- Ties a wire hanger to the glass fount of a wall lamp.
- Datum: the fount's axis, at the middle of its waist; y points to the wall.
- Waist: 101 mm across and 15 mm high, between bulges of 112 mm above and 115 mm below. Its size varies by 1%.
- Hanger: two upright 2.5 mm wires, centred at x ±12.5, y 52.5. They stand about 2 mm clear of the waist and bend outward above and below it.
- Load at four times the lamp's filled weight: 37 N downward from the glass, while the two wires together pull away from it with about 95 N.
- It must be tight on every fount, with no rattle, and is fitted by hand once the hanger is in place.
- It is in full view at the front.
- Dry indoor air. 100,000 a year.

A closed hoop cannot pass a 112 mm bulge, so the band is an open strap that is closed on the lamp. It is blanked from 0.35 mm DC01 steel with a tongue at one end and a slot at the other, rolled to a hoop and tinned.

The strap is 13 mm wide, to fit the waist. It leaves the glass at a tangent, passes behind both wires and closes between them, out of sight. The 8 mm tongue comes out through an 8.4 mm slot, is pulled tight and folded back. Pulling it by hand takes up the spread in the glass.

Where it leaves the waist, the strap pulls on each wire at a slant, so 95 N needs about 80 N of tension. Beside the slot 4.6 x 0.35 = 1.6 mm² remain, which gives 50 MPa. The fold is weaker, at an estimated 100 N, and has to be tested.

Three ribs, 0.6 mm high, stiffen and dress the front. They end before the wires, where the strap must lie flat.

CAD program (CadQuery, mm):

```python
"""Band."""

from math import acos, asin, atan2, cos, degrees, hypot, radians, sin
import cadquery as cq

LIGHT = 0.35
WAIST_R = 50.5
WIRE_D = 2.5
LEG_X = 12.5
CRANK_Y = 52.5
BAND_W = 13
RIBS, RIB_PITCH, RIB_H, RIB_R = 3, 4.2, 0.6, 2.4
TONGUE_W, TONGUE_ROOT, TONGUE_TAIL, LAYER = 8, 7, 8, LIGHT + 0.05
BUCKLE_SLOT, BUCKLE_X, BUCKLE_BAR = (2, TONGUE_W + 0.4), -1.1, 4
BAND_GRIP = 0.1  # by which it is drawn into the waist and the legs
BAND_R = WAIST_R - BAND_GRIP
TILT = degrees(asin(LAYER / 2 / LEG_X))  # the slotted end lies one layer outside the tongue


def polar(r, angle):
    return r * cos(radians(angle)), r * sin(radians(angle))


def band_leaves():
    """Direction, in degrees from +x, at which the band leaves the waist for a leg."""
    y = CRANK_Y - BAND_GRIP
    return degrees(atan2(y, LEG_X) - acos((BAND_R - WIRE_D / 2) / hypot(LEG_X, y)))


def around_leg(x, angle):
    """Point of the band's centre line on its bend round the leg at x."""
    dx, dy = polar((WIRE_D + LIGHT) / 2, angle)
    return x + dx, CRANK_Y - BAND_GRIP + dy


def behind_leg(x, run, out=0):
    """Point at a run from the end of the bend round the leg at x, and so far outward."""
    px, py = around_leg(x, 90 + TILT)
    rx, ry = polar(run, TILT)
    ox, oy = polar(out, 90 + TILT)
    return px + rx + ox, py + ry + oy


def band_path():
    """The band's centre line: from its slotted end behind one leg, round the waist and behind the other to the tongue."""
    r, leaves = BAND_R + LIGHT / 2, band_leaves()
    return (
        cq.Workplane("XY")
        .moveTo(*behind_leg(-LEG_X, LEG_X + BUCKLE_BAR))
        .lineTo(*around_leg(-LEG_X, 90 + TILT))
        .threePointArc(
            around_leg(-LEG_X, (90 + TILT + 180 - leaves) / 2),
            around_leg(-LEG_X, 180 - leaves),
        )
        .lineTo(*polar(r, 180 - leaves))
        .threePointArc((0, -r), polar(r, leaves))
        .lineTo(*around_leg(LEG_X, leaves))
        .threePointArc(
            around_leg(LEG_X, (leaves + 90 + TILT) / 2),
            around_leg(LEG_X, 90 + TILT),
        )
        .lineTo(*behind_leg(LEG_X, TONGUE_ROOT - LEG_X))
        .wire()
        .val()
    )


def tongue_path():
    """The tongue's centre line: through the slot and folded back over the bar."""
    return (
        cq.Workplane("XY")
        .moveTo(*behind_leg(LEG_X, TONGUE_ROOT - LEG_X))
        .lineTo(*behind_leg(LEG_X, -LEG_X))
        .threePointArc(
            behind_leg(LEG_X, -LEG_X - LAYER, LAYER),
            behind_leg(LEG_X, -LEG_X, 2 * LAYER),
        )
        .lineTo(*behind_leg(LEG_X, TONGUE_TAIL - LEG_X, 2 * LAYER))
        .wire()
        .val()
    )


def strip(path, width):
    start = cq.Plane(origin=path.positionAt(0), xDir=(0, 0, 1), normal=path.tangentAt(0))
    return cq.Workplane(start).rect(width, LIGHT).sweep(path)


def band_strap():
    """The band without its ribs."""
    slot = cq.Workplane("XZ").center(BUCKLE_X, 0).rect(*BUCKLE_SLOT).extrude(-2 * WAIST_R)
    return strip(band_path(), BAND_W).cut(slot).union(strip(tongue_path(), TONGUE_W))


def ring(r, z):
    return cq.Workplane("XZ").moveTo(r, z).circle(RIB_R).revolve(360, (0, 0), (0, 1))


leaves = band_leaves()
rows = [RIB_PITCH * (k - (RIBS - 1) / 2) for k in range(RIBS)]
rib_centre = BAND_R + RIB_H - RIB_R

# the ribs run out where the band leaves the waist
waist = (
    cq.Workplane("XY")
    .moveTo(*polar(BAND_R, leaves))
    .lineTo(0, BAND_R / sin(radians(leaves)))
    .lineTo(*polar(BAND_R, 180 - leaves))
    .threePointArc((0, -BAND_R), polar(BAND_R, leaves))
    .close()
    .extrude(BAND_W, both=True)
)

result = band_strap()
for z in rows:
    result = result.union(ring(rib_centre + LIGHT, z).cut(waist))
for z in rows:
    result = result.cut(ring(rib_centre, z))
```
